A small tracked robot needs its forward-looking camera held under the steel crossbar of its nose.

- The crossbar's underside is flat and 40 mm deep, fore to aft. Datum: the middle of that underside.
- The camera weighs 0.13 kg. Its back is 94 × 58 mm, stands upright 9 mm ahead of the datum, and is centred 38 mm below it.
- Its back has two M4 threads, 56 mm apart and 44 mm below the datum. They are 7.5 mm deep.
- A 5 mm lead leaves the back midway between the threads.
- Room: 270 mm across, and 110 mm down to the next bar.
- Rain, mud and the shaking of a tracked vehicle.
- Five a year.

The load is little more than a newton, so stiffness and easy fitting decide the form. One piece of 2 mm S235, laser-cut and bent once, gives an upright face and a 24 mm flange. The flange lies wholly under the crossbar and is welded there, steel to steel.

The face is 112 × 76 mm and leaves 9 mm on each side of the camera. Two 4.5 mm holes take M4 screws from behind, so no head stands in front of the lens. Screws 8 mm long reach 6 mm into the camera through the 2 mm sheet, short of the threads' end. A 10 mm hole between them passes the 5 mm lead. The lower corners have a 4 mm hole each.

The part in CadQuery (millimetres):

```python
"""Camera plate. The origin is the middle of the camera's back, 9 ahead of the datum and 38 below it; y points to the rear and z up."""

import cadquery as cq

SIDES = (-1, 1)  # left, right
CLEAR = {3: 3.4, 4: 4.5, 5: 5.5, 6: 6.6, 8: 9, 10: 11, 12: 13.5, 14: 15.5}
BRIDGE_Z = 387
CAMERA_FRAME = (112, 76, 2)
CAMERA_Z = 334
CAMERA_SCREWS = 56
FRAME_HOLE = (4, 5.5)  # in the camera frame's corners: diameter, and distance from the edges

wide, high, t = CAMERA_FRAME
top = BRIDGE_Z - 15 - CAMERA_Z

# A bent sheet with an inner radius of one thickness
plate = (
    cq.Workplane("YZ", origin=(-wide / 2, 0, 0))
    .polyline([(24, top), (0, top), (0, top - high), (t, top - high), (t, top - t), (24, top - t)])
    .close()
    .extrude(wide)
    .edges(cq.selectors.NearestToPointSelector((0, 0, top)))
    .fillet(2 * t)
    .edges(cq.selectors.NearestToPointSelector((0, t, top - t)))
    .fillet(t)
)

plate = (
    plate.copyWorkplane(cq.Workplane("XZ"))
    .pushPoints([(s * CAMERA_SCREWS / 2, -6) for s in SIDES])
    .circle(CLEAR[4] / 2)
    .cutBlind(-t)
    .pushPoints([(0, -6)])
    .circle(10 / 2)  # for the lead
    .cutBlind(-t)
    .pushPoints([(s * (wide / 2 - FRAME_HOLE[1]), top - high + FRAME_HOLE[1]) for s in SIDES])
    .circle(FRAME_HOLE[0] / 2)
    .cutBlind(-t)
)

result = plate
```
